- Holds one end of a thin steel band that covers the slot of a linear axis.
- The band is 65 wide and 0.15 thick, with two 3.4 holes, 38 apart across it and 7 from its end.
- Underneath is a flat aluminium block, 100 wide and at least 15 long from the band's end, with M3 threads under those holes.
- Pull on the band: up to 20 N from the wipers that run along it.
- The band must lie flat over its whole width, without a crease at the screws.
- In plain sight, and wiped with alcohol.
- 480 a year.

A band of 0.15 mm would crease or tear under two bare screw heads, so a plate spreads their force. It is as wide as the band, 65 mm, and 14 mm long, which centres the holes on its length and keeps it on the shortest block.

Laser-cut stainless 304, 1 mm thick, needs no coating and stands alcohol. The corners have a radius of 1 mm, as hands wipe over them.

Friction holds the band. An M3 screw at 0.8 N·m clamps with about 0.8 / (0.2 x 0.003) = 1,300 N; two of them at a friction of 0.15 hold 390 N against the 20 N pull. The 3.4 mm holes match those in the band.

CAD program (build123d, mm):

```python
"""Strip clamp."""

from build123d import *

CLEAR = {3: 3.4, 4: 4.5, 5: 5.5, 6: 6.6, 8: 9, 10: 11}


def grid(xs, ys):
    return [(x, y) for x in xs for y in ys]


def both(a):
    return (-a, a)


STRIP_W = 65
STRIP_SCREW = (7, 19)
CLAMP_L = 14
CLAMP_T = 1

with BuildPart() as clamp:
    with BuildSketch():
        RectangleRounded(CLAMP_L, STRIP_W, 1)
        with Locations(*grid([0], both(STRIP_SCREW[1]))):
            Circle(CLEAR[3] / 2, mode=Mode.SUBTRACT)
    extrude(amount=CLAMP_T)

result = clamp.part
```
